Two of these, one on each side wall, stop a 15 kg battery pack from lifting in an outdoor robot, and guide it as it slides in from the rear; that makes 400 a year. Heights count from the pack's top face, lengths from the middle of the bay. The pack is 440 mm long, its middle stands 15 mm to the rear, and its side runs 22 mm from the wall. The wall has three M5 threads, 13 mm below the pack's top, at -140, 0 and +140 mm. A lid lies 13 mm above the pack. On each side a screw head hangs under it, 250 mm to the rear and 14 mm from the wall, and comes down to 9.2 mm above the pack. On a bump the pack pushes up with 150 N on each side. Drawn 330 mm out, it tips, and its front top edge lifts each keeper with 90 N at one point, 125 mm to the rear of the middle. A fitter slides the pack in by hand and can't see its far end.

The part is an angle of 2 mm 5052 sheet, laser cut and bent: one flange on the wall, one lip over the pack. The lip reaches 32 mm from the wall, so it covers 10 mm of the pack's edge, and it leaves 1 mm of play above it.

The point load decides the thickness. 90 N at 32 mm, spread over about 64 mm of lip, gives 68 MPa, well under the 193 MPa yield. The bump load lies along the whole lip and matters less.

At each end a 24 mm wide tongue is flared up by 20° over 16 mm. It opens a mouth of about 6.5 mm over the pack, so a tilted pack finds its way in, and it still clears the lid. Its top is 8.4 mm above the pack, so the rear one passes under the screw head with 0.8 mm to spare. The tongue starts 8 mm from the wall, outside the main bend, so it can be flared first and the flange bent afterwards. Both ends have one, and so the same piece fits left and right.

The model, in CadQuery:

```python
"""Battery keeper. x points up, and the pack's top is at x = 309; y runs along the bay, from its middle; the wall's face is at z = 0, and the part lies on the minus side."""

import math
import cadquery as cq

CLEAR = {2: 2.4, 2.5: 2.9, 3: 3.4, 4: 4.5, 5: 5.5, 6: 6.6, 8: 9, 12: 12.3, 16: 16.3, 22: 22.3}
LEDGE_Z = 190
RAIL_SCREWS_X = [-140, 0, 140]
TRAY_T = 3
BATTERY = (440, 220, 116)
KEEPER_L, KEEPER_T, KEEPER_REACH, KEEPER_PLAY, KEEPER_SCREW_Z, KEEPER_FLARE = 440, 2, 32, 1, 296, (24, 232, 20, 16)  # the flare's width, start, angle and length


def polar(r, angle):
    return r * math.cos(math.radians(angle)), r * math.sin(math.radians(angle))


def bend_radius(t):
    return 1.5 * t


KEEPER_Z = LEDGE_Z + TRAY_T + BATTERY[2] + KEEPER_PLAY + KEEPER_T / 2


def make_battery_keeper():
    width, start, angle, length = KEEPER_FLARE
    run, rise = polar(length, angle)
    half = KEEPER_T / 2
    back, front = KEEPER_Z - half, KEEPER_Z + half
    inside = bend_radius(KEEPER_T)
    outside = inside + KEEPER_T

    # The lip lies along the keeper's free edge, with both ends flared upwards
    mitre = half * math.tan(math.radians(angle / 2))
    up, across = polar(half, angle)
    side = [
        (back, start + mitre),
        (KEEPER_Z + rise - up, start + run + across),
        (KEEPER_Z + rise + up, start + run - across),
        (front, start - mitre),
    ]
    lip = (
        cq.Workplane("XY", origin=(0, 0, -KEEPER_REACH))
        .polyline(side + [(x, -y) for x, y in reversed(side)])
        .close()
        .extrude(width)
    )
    lip = lip.edges("|Z").filter(lambda e: abs(e.Center().x - front) < 0.01).fillet(inside)
    lip = lip.edges("|Z").filter(lambda e: abs(e.Center().x - back) < 0.01).fillet(outside)

    keeper = (
        cq.Workplane("XZ")
        .polyline([
            (KEEPER_SCREW_Z - 9, 0),
            (front, 0),
            (front, -KEEPER_REACH),
            (back, -KEEPER_REACH),
            (back, -KEEPER_T),
            (KEEPER_SCREW_Z - 9, -KEEPER_T),
        ])
        .close()
        .extrude(KEEPER_L / 2, both=True)
    )
    keeper = keeper.edges("|Y").edges(cq.selectors.NearestToPointSelector((back, 0, -KEEPER_T))).fillet(inside)
    keeper = keeper.edges("|Y").edges(cq.selectors.NearestToPointSelector((front, 0, 0))).fillet(outside)

    return (
        keeper.union(lip)
        .copyWorkplane(cq.Workplane("XY"))
        .pushPoints([(KEEPER_SCREW_Z, y) for y in RAIL_SCREWS_X])
        .hole(CLEAR[5])
    )


result = make_battery_keeper()
```
